The motion sensors on our octocopter must not feel the airframe shake. Their circuit board therefore rides on a mass that floats on four gel pads, 0.2 N/mm each. I need that mass.

The arms ring at 28 Hz and the rotors turn at 57 Hz or more in hover; the floating block has to stay below 20 Hz. Board, spacers and screws together weigh about 7 g. The board is 33 x 45 mm, with a notch 16 mm wide and 6 deep in the middle of its front edge, where a ribbon cable bends down past the block. It has four holes for M2 screws, 26 x 38 mm apart, and stands on 1 mm spacers. The case leaves 38 x 50 mm inside, and the block needs room to swing. The compass is elsewhere. 200 a year.

Four pads give 0.8 N/mm. To stay under 20 Hz the block needs at least 800 / (2π × 20)² = 0.051 kg, so this part must bring 44 g or more.

It takes the board's own outline, notch included. That leaves 2.5 mm to the case on every side and lets the ribbon pass. Within that outline, density decides. Aluminium 5 mm thick would weigh 19 g and put the block at 28 Hz, right on the arms' own frequency. Stainless steel 304 of the same thickness weighs 55 g. The block then comes to 62 g and 18 Hz, and sinks only 0.8 mm on its pads.

The blank is laser-cut from 5 mm sheet with 2.5 mm corners. The four M2 holes are too fine to cut in that thickness, so they are drilled and tapped in a jig. They run right through.

CAD program (FreeCAD, mm):

```python
"""Sensor weight. The sensor board's seismic mass."""

import FreeCAD as App
import Part
from FreeCAD import Vector

PLATE_CORNER = 2.5
SENSOR_BOARD, SENSOR_NOTCH = (33, 45), (16, 6)  # 2.5 clear of the walls; the plug and its ribbon's bend lie in the notch
SENSOR_HOLES = [(x, y) for x in (-13, 13) for y in (-19, 19)]
SENSOR_WEIGHT_T = 5


def sensor_outline():
    """Of the sensor board and its weight, notched at the front."""
    x, y = SENSOR_BOARD[0] / 2, SENSOR_BOARD[1] / 2
    notch_x, notch_y = SENSOR_NOTCH[0] / 2, -y + SENSOR_NOTCH[1]
    points = [
        (-x, -y), (-notch_x, -y), (-notch_x, notch_y), (notch_x, notch_y),
        (notch_x, -y), (x, -y), (x, y), (-x, y), (-x, -y),
    ]
    return Part.Face(Part.makePolygon([Vector(px, py, 0) for px, py in points]))


weight = sensor_outline().extrude(Vector(0, 0, SENSOR_WEIGHT_T))
upright_edges = [e for e in weight.Edges if e.BoundBox.ZLength > SENSOR_WEIGHT_T / 2]
weight = weight.makeFillet(PLATE_CORNER, upright_edges)
for x, y in SENSOR_HOLES:
    weight = weight.cut(Part.makeCylinder(1, SENSOR_WEIGHT_T + 2, Vector(x, y, -1)))

result = weight
Part.show(result)
```
